- This plate closes the top of a quadcopter's body and carries its battery.
- Datum: centre of the craft, nose towards -y, mm.
- It rests on eight 5 mm standoffs with M3 threads at (±15.5, -89.5), (±9.5, ±35.5) and (±10, 96.5).
- Two camera plates, 2.5 mm thick, end in tabs 5 mm long and 2 mm high at (±10.75, -86). The plate must hold them upright.
- Two battery leads, 4.2 mm thick, run below it at x = 1.6 and -3.6 and rise through its level behind y = 94.
- Load: a 0.9 kg battery, which presses with up to 66 N when the craft climbs at full thrust without cargo.
- Used outdoors in dry weather.
- Yearly need: 2,000.

Between the middle standoffs the battery spans 71 mm. With all 66 N at mid-span, a plate 27 mm wide and 2 mm thick sees 66 x 71 / 4 / 18 = 65 MPa; phenolic laminate breaks at about 100 MPa. So 2 mm is enough, and I leave that bay without windows.

The plate is routed from sheet. It is 199 mm long and 41 mm wide at the front standoffs, and it narrows between the screw positions to save mass. A round-cornered notch about 13 mm wide opens the tail from y = 94, so the battery leads rise without crossing an edge. About 1.7 mm of wall remains outside each rear screw hole.

The tab slots have 0.2 mm play and relieved corners, so the camera plates seat fully. Screw holes are 3.2 mm with a lead-in on top. Two long slots, a 6 mm eye and two 1.6 mm holes complete it.

The part in FreeCAD (millimetres):

```python
"""Top plate."""

import math
import FreeCAD as App
import Part
from FreeCAD import Vector

TOP_T = 2
CHEEK_T = 2.5
M3_HOLE = 3.2
LEAD_IN, DRILLED_MAX = 0.3, 5  # the chamfer at a mouth; a plate's holes under this size are drilled
RELIEF_R = 0.85  # dog-bone that lets a square tab seat in a routed slot
FRONT_POST, MID_POST, REAR_POST = (15.5, -89.5), (9.5, 35.5), (10, 96.5)
TOP_SIDE = [(8.3, -89, 5), (9.8, -95.5, 1.5), (17, -94, 5), (21, -89, 5), (19.5, -82.5, 5), (15.3, -79.5, 4), (15.3, -36, 60), (13.5, -10, 60),
            (13.5, 27, 10), (17, 33, 5), (17, 41.5, 4), (14.8, 46, 5), (10.8, 82, 6), (14.8, 88, 3), (12.8, 100, 8), (7, 105, 1), (6, 94, 4.5)]
TOP_FRONT_SLOT = [(1, -79, 2), (4, -76.5, 3), (4, -51.5, 3), (1, -47.5, 1.5)]
TOP_REAR_SLOT = [(1.5, 43, 3), (6.8, 46.5, 3), (4.3, 73.5, 3.5)]
TOP_EYE_Y, TOP_EYE_D, TOP_PIN_X, TOP_PIN_D = 86, 6, 6.7, 1.6
CAMERA_W = 19  # standard 19 mm micro camera, M2 side holes
TAB_L = 5
TAB_PLAY = 0.2
TOP_TAB_Y = -86
CHEEK_X = (CAMERA_W + CHEEK_T) / 2
ROTORS = [("front left", 1, -1, -1, 14, 70), ("front right", -1, -1, 1, 68, 16), ("rear right", -1, 1, -1, 47, 2), ("rear left", 1, 1, 1, 20, 37)]


def joined(arcs):
    """A face from arcs (start, middle, end), joined in turn by straight edges."""
    edges = []
    for before, arc in zip(arcs[-1:] + arcs, arcs):
        edges.append(Part.LineSegment(before[2], arc[0]).toShape())
        edges.append(Part.Arc(*arc).toShape())
    return Part.Face(Part.Wire(edges))


def outline(corners):
    """A face from corners (x, y, radius): straight edges, each corner rounded to its radius."""
    points, arcs = [Vector(x, y, 0) for x, y, _ in corners], []
    for k, (corner, (_, _, radius)) in enumerate(zip(points, corners)):
        back, on = (points[k - 1] - corner).normalize(), (points[(k + 1) % len(points)] - corner).normalize()
        half = back.getAngle(on) / 2
        reach = radius / math.tan(half)
        arcs.append((corner + back * reach, corner + (back + on).normalize() * (radius / math.sin(half) - radius), corner + on * reach))
    return joined(arcs)


def both_sides(corners):
    """The corners of the +x side, and their mirror image on the way back."""
    return corners + [(-x, y, r) for x, y, r in reversed(corners) if x]


def pair(x, y):
    return [(x, y), (-x, y)]


def four(x, y):
    return [(side * x, end * y) for _, side, end, *_ in ROTORS]


def tab_slot():
    """The slot for a camera plate's tab, with a relief in each corner."""
    wide, long = CHEEK_T + TAB_PLAY, TAB_L + TAB_PLAY
    inset = RELIEF_R * 1.3 / 2  # from the slot's sides to a relief's centre
    x, y = wide / 2 - inset, long / 2 - inset
    reach = math.sqrt(RELIEF_R**2 - inset**2)
    bulge = RELIEF_R * math.sqrt(0.5)
    relief = [(wide / 2, y - reach), (x + bulge, y + bulge), (x - reach, long / 2)]
    arcs = []
    for side, end in ((1, 1), (-1, 1), (-1, -1), (1, -1)):
        arc = [Vector(side * px, end * py, 0) for px, py in relief]
        arcs.append(arc if side == end else arc[::-1])
    return joined(arcs)


def holes(places, diameter):
    """Cylinders that cut holes through the plate."""
    return [Part.makeCylinder(diameter / 2, TOP_T, Vector(x, y, 0)) for x, y in places]


def mouths(plate):
    """The edges of a plate's drilled holes."""
    return [e for e in plate.Edges
            if isinstance(e.Curve, Part.Circle) and len(e.Vertexes) == 1 and e.Curve.Radius < DRILLED_MAX / 2]


END_POSTS = pair(*FRONT_POST) + pair(*REAR_POST)
POSTS = END_POSTS + four(*MID_POST)

up = Vector(0, 0, TOP_T)
plate = outline(both_sides(TOP_SIDE)).extrude(up)
cuts = [outline(both_sides(window)).extrude(up) for window in (TOP_FRONT_SLOT, TOP_REAR_SLOT)]
cuts += holes([(0, TOP_EYE_Y)], TOP_EYE_D)
slot = tab_slot().extrude(up)
cuts += [slot.translated(Vector(x, y, 0)) for x, y in pair(CHEEK_X, TOP_TAB_Y)]
cuts += holes(POSTS, M3_HOLE)
plate = plate.cut(cuts)
plate = plate.makeChamfer(LEAD_IN, [e for e in mouths(plate) if e.CenterOfMass.z > TOP_T / 2])
plate = plate.cut(holes(pair(TOP_PIN_X, TOP_EYE_Y), TOP_PIN_D))

result = plate
Part.show(result)
```
